Four of these contacts in a leak sensing cable's plug each grip a 1.57 mm pin with 0.5 to 3 N a side, at about 1 mA and in air that may be damp. The plastic cavity, measured from its latching shoulder, runs 13.9 mm forward at 3.4 mm bore, and backward as a 2.68 mm guide for 5.4 mm, then a 45° cone to 3.4 mm, open at 12.8 mm; the contact enters from the rear at any roll, must click in and must come out again with a thin tube from the front. The mated pin's tip stands 7.1 mm ahead of the shoulder, its point is 1.6 mm long and may arrive 0.7 mm off centre, while the wire is in two contacts a 0.6 mm core, which can be folded double, and in the other two a 1 mm coated sensing lead, each under a 1.4 mm sleeve; 80,000 a year.

Spring, latch and crimp can all come from one strip, so I stamp and fold 0.25 mm phosphor bronze in a progressive die and plate it with gold.

- **Tube:** 2.3 mm square with rounded corners, 2.63 mm across them, so the guide holds it straight at any roll.
- **Latch:** two 5.7 mm lances lean out 5° and catch the shoulder by at least 0.3 mm. They strain about 0.4% going in, so samples need checking for set. Two square-cornered ears, their corners on a 3.25 mm circle about the contact's axis, stop on the cone.
- **Leaves:** 0.78 mm wide, pressing 3.7 mm from their roots. The pin spreads each by 0.16 mm: 3EI/L³ × 0.16 = about 1 N.
- **Hood:** the tube runs on past the leaves, catches an off-centre point and keeps it from bending them too far.
- **Crimps:** open wings, 1.8 mm apart inside, take the doubled core or the single 1 mm lead; a longer-winged grip behind holds the sleeve. The doubled core fills 0.57 mm² and the lead 0.79 mm², so each needs its own crimp height.

The model, in CadQuery:

```python
"""Socket contact. The tube runs on as a hood, which leads the pin in between two leaves and keeps it from bending them too far.

z = 0 is at the leaves' roots, 7.7 mm ahead of the cavity's latching shoulder with the end play shared evenly; +z runs forward, toward the pin.
"""

import math
import cadquery as cq

STRIP, BEND_R, BOX, SEAM, SLIT = 0.25, 0.5, 2.3, 0.1, 0.2
FLAT = BOX - 2 * (BEND_R + STRIP)
BAND, ROOT, LANCE_L, LANCE_W, LANCE_ANGLE, GUIDE_L = 1.3, 0.5, 5.7, 0.6, 5, 5.6
LANCE_END = -BAND - ROOT - LANCE_L
TUBE_END = LANCE_END - SLIT - GUIDE_L
CHANNEL = (0.3, 1.3), (0.8, BOX), (0.5, 0.9), (2.2, 1.5), (0.6, 0.9), (1.6, 2.1)
LEAF_L, LEAF_W, LEAF_ANGLE, FLARE_L, FLARE_ANGLE, HOOD_L = 3.3, 0.78, 5, 0.8, 25, 6  # the mating pin spreads each leaf by 0.16, at 1.1 N
LEAF_END = ROOT + LEAF_L + FLARE_L


def polar(r, degrees):
    return r * math.cos(math.radians(degrees)), r * math.sin(math.radians(degrees))


def strip_side(points, offset):
    """One side of a bent strip: its start, the two ends of each bend, and its end."""
    headings = [math.atan2(z1 - z0, x1 - x0) for (x0, z0), (x1, z1) in zip(points, points[1:])]

    def beside(point, heading, ahead=0):
        c, s = math.cos(heading), math.sin(heading)
        return point[0] + ahead * c - offset * s, point[1] + ahead * s + offset * c

    side = [beside(points[0], headings[0])]
    for point, h0, h1 in zip(points[1:], headings, headings[1:]):
        tangent = (BEND_R + STRIP / 2) * math.tan(abs(h1 - h0) / 2)
        side += [beside(point, h0, -tangent), beside(point, h1, tangent)]
    return side + [beside(points[-1], headings[-1])]


def side_strips(width, *corners):
    """A spring strip from each side wall of a contact's tube, through (offset from the wall, z) corners."""
    points = [((BOX - STRIP) / 2 + x, z) for x, z in corners]
    near = strip_side(points, STRIP / 2)
    far = strip_side(points, -STRIP / 2)[::-1]
    outline = cq.Workplane("XZ", origin=(0, FLAT / 2, 0)).moveTo(*far[-1])
    for side in (near, far):
        for i, point in enumerate(side):
            if i > 0 and i % 2 == 0:  # the far end of a bend
                outline = outline.tangentArcPoint(point, relative=False)
            else:
                outline = outline.lineTo(*point)
    return outline.close().extrude(width).mirror("YZ", union=True)


def cutaway(width, z0, z1):
    """Opens the tube down to a slit below such strips, which leaves a channel under them."""
    return cq.Workplane("XY", origin=(0, FLAT / 2 - width - SLIT, z0)).box(BOX, BOX, z1 - z0, centered=(True, False, False))


def make_contact_body(front=0):
    """The tube, split along its top, and the channel behind it, whose wings stand open for the wire to be laid in."""
    back, out = polar(LANCE_L, LANCE_ANGLE)
    length = front - TUBE_END
    plane = cq.Workplane("XY", origin=(0, 0, TUBE_END))
    bore = plane.rect(BOX - 2 * STRIP, BOX - 2 * STRIP).extrude(length).edges("|Z").fillet(BEND_R)
    seam = plane.center(0, BOX / 2).rect(SEAM, 1).extrude(length)
    body = (
        plane.rect(BOX, BOX).extrude(length)
        .edges("|Z").fillet(BEND_R + STRIP)
        .cut(bore)
        .cut(seam)
        .cut(cutaway(LANCE_W, LANCE_END - SLIT, -BAND))
        .union(side_strips(LANCE_W, (0, -BAND), (0, -BAND - ROOT), (out, -BAND - ROOT - back)))
    )
    z = TUBE_END
    for length, height in CHANNEL:
        z -= length
        inside = (
            cq.Workplane("XY", origin=(0, -BOX / 2 + STRIP, z))
            .box(BOX - 2 * STRIP, height, length, centered=(True, False, False))
            .edges("|Z").edges("<Y").fillet(BEND_R)
        )
        section = (
            cq.Workplane("XY", origin=(0, -BOX / 2, z))
            .box(BOX, height, length, centered=(True, False, False))
            .edges("|Z").edges("<Y").fillet(BEND_R + STRIP)
            .cut(inside)
        )
        body = body.union(section)
    return body


along, inward = polar(LEAF_L, LEAF_ANGLE)
on, out = polar(FLARE_L, FLARE_ANGLE)
socket = (
    make_contact_body(HOOD_L)
    .cut(cutaway(LEAF_W, 0, LEAF_END + SLIT))
    .union(side_strips(LEAF_W, (0, 0), (0, ROOT), (-inward, ROOT + along), (out - inward, ROOT + along + on)))
)

result = socket
```
